A robot's skirt is made of a front and a back half in ABS, 3.5 mm thick, which meet in an upright seam on each side. Near the top edge something inside must hold the halves together, yet let the back half come off for service. Zero is the seam. The back half has a countersunk hole for an M3 screw about 11 mm behind it, square to the skin, which there is turned about 6° from the sideways direction. The inner wall is curved in plan and falls inward by about 2 mm at 21 mm either side of the seam. A strip that backs the seam ends 12 mm below the screw's height. Expect a tug of 50 N when the skirt is handled. Two per robot, 400 a year.

The block belongs to the front half for good and to the back half by a screw. ABS is the obvious material, as it can be solvent-welded to the ABS skirt. It is routed from 12 mm sheet, which suits a flat outline and needs no mould.

Its outer edge follows the skirt's curve in plan, with 0.18 mm left for the bond at mid-height. The skirt also bows inward at the waist, so the gap opens to about 0.3 mm at the block's top and bottom; it takes a thickened ABS cement, not thin solvent. It reaches about 22 mm to each side of the seam: the front part is the bonding face, and the back part supports the other half. The bonded face is about 21.7 × 12 = 260 mm², so 50 N spread evenly would load it with only 0.2 MPa. But a sideways tug acts at the screw, 22 mm from the middle of that face: its 50 × 22 = 1100 N mm, on a section modulus of 12 × 21.7² / 6 = 940 mm³, add 1.2 MPa. The peak of 1.4 MPa is still well below the several MPa that a sound solvent weld in ABS bears.

It is 14 mm deep at the seam, with a straight inner side. A 4 mm hole square to the skin runs right through for an M3 heat-set insert, since threads cut in ABS would wear with repeated service. At 12 mm high, the block stays 6 mm above the seam's strip.

The model, in build123d:

```python
"""Seam block. y runs backward from the seam, and z up from the screw's height; x runs sideways from the robot's upright axis, so the block lies at x = 92 to 106."""

import math
from bisect import bisect
from functools import cache
from itertools import accumulate
from build123d import *

SKIRT_WALL = 3.5
SEAM = 0.09
BOND = 0.18
NECK_Z = 1190
BODY = [(8, 275, 275, 2), (42, 277, 277, 2), (75, 274, 274, 2), (112, 262, 262, 2), (180, 220, 222, 2), (265, 165, 170, 2.1),
        (350, 131, 135, 2.2), (400, 126, 126, 2.2), (460, 138, 127, 2.3), (535, 158, 134, 2.3), (630, 171, 139, 2.3),
        (730, 157, 127, 2.3), (800, 131, 110, 2.4), (866, 111, 97, 2.5), (905, 111, 94, 2.7), (940, 122, 96, 2.9),
        (970, 134, 100, 3.2), (1030, 151, 107, 3.7), (1095, 157, 108, 4), (1140, 157, 101, 4), (1164, 155, 83, 4),
        (1178, 147, 59, 4), (1186, 128, 34, 3.5), (NECK_Z, 80, 7, 3)]
BLOCK_Z, BLOCK_W, BLOCK_ANGLE, BLOCK_SCREW = 886, 14, 12, 6  # height, width, and angles from the seam
LUG_T = 12


def fair(rows, knots):
    """A natural cubic spline through the rows, as a function of the knots' measure."""
    steps = [b - a for a, b in zip(knots, knots[1:])]
    columns = []
    for values in zip(*rows):
        rates = [(b - a) / h for a, b, h in zip(values, values[1:], steps)]
        bends = [0.0] * len(rows)
        for _ in range(40):
            for k in range(1, len(steps)):
                bends[k] = (6 * (rates[k] - rates[k - 1]) - steps[k - 1] * bends[k - 1] - steps[k] * bends[k + 1]) / (2 * (steps[k - 1] + steps[k]))
        columns.append((values, bends))

    @cache
    def row(s):
        k = min(max(bisect(knots, s) - 1, 0), len(steps) - 1)
        t = (s - knots[k]) / steps[k]
        return [(1 - t) * v[k] + t * v[k + 1] - steps[k] ** 2 / 6 * t * (1 - t) * ((2 - t) * m[k] + (1 + t) * m[k + 1]) for v, m in columns]

    return row


def pillow(q, fullness):
    """The depth of a half section, from 0 at its seam (q = 0) to 1 at its crown (q = 1)."""
    return math.copysign(math.sqrt(1 - max(1 - q * q, 0) ** (fullness / 2)), q)


def normal(surface, s, angle):
    return (surface(s, angle + 1e-3) - surface(s, angle - 1e-3)).cross(surface(s + 1e-3, angle) - surface(s - 1e-3, angle)).normalized()


def spread(first, last, count):
    return [first + (last - first) * k / count for k in range(count + 1)]


BODY_KNOTS = [0, *accumulate(math.dist(a[:3], b[:3]) for a, b in zip(BODY, BODY[1:]))]
body_row = fair(BODY, BODY_KNOTS)


def body_surface(side):
    """Skirt and torso, in front of (-1) or behind (1) the side seams."""
    def surface(s, angle):
        z, wide, deep, fullness = body_row(s)
        return Vector(wide * math.cos(angle), side * SEAM + deep * pillow(math.sin(angle), fullness), z)

    return surface


@cache
def station(z):
    low, high = 0, BODY_KNOTS[-1]
    for _ in range(30):
        middle = (low + high) / 2
        low, high = (middle, high) if body_row(middle)[0] < z else (low, middle)
    return low


def on_body(z, degrees, inset=0.0):
    """The point at that height and angle round the body, inset below its skin, and the outward normal there."""
    surface, angle, aim = body_surface(1 if degrees % 360 < 180 else -1), math.radians(degrees), z
    for _ in range(4):
        s = station(aim)
        out = normal(surface, s, angle)
        aim = z + out.Z * inset
    return surface(s, angle) - out * inset, out


def seat_on_body(z, degrees, lift=0.0):
    point, out = on_body(z, degrees)
    return Plane(point + out * lift, x_dir=Vector(0, 0, 1).cross(out), z_dir=out)


def rod(d, start, way, length):
    return Solid.make_cylinder(d / 2, length, Plane(start, z_dir=way))


def bores(holes):
    """The solids of holes given as (diameter, start, way, depth)."""
    return [rod(*hole) for hole in holes]


SEAM_SEATS = [seat_on_body(BLOCK_Z, angle) for angle in (BLOCK_SCREW, 180 - BLOCK_SCREW)]
BLOCK_HOLES = [(4, SEAM_SEATS[0].origin - SEAM_SEATS[0].z_dir * SKIRT_WALL - Vector(0, 0, BLOCK_Z), -SEAM_SEATS[0].z_dir, BLOCK_W + 1)]

edge = [(p.X, p.Y) for p, _ in (on_body(BLOCK_Z, angle, SKIRT_WALL + BOND) for angle in spread(-BLOCK_ANGLE, BLOCK_ANGLE, 7))]
inner = edge[3][0] - BLOCK_W
with BuildPart() as block:
    with BuildSketch():
        with BuildLine():
            Spline(edge)
            Polyline(edge[-1], (inner, edge[-1][1]), (inner, edge[0][1]), edge[0])
        make_face()
    extrude(amount=LUG_T / 2, both=True)
    add(bores(BLOCK_HOLES), mode=Mode.SUBTRACT)

result = block.part
```
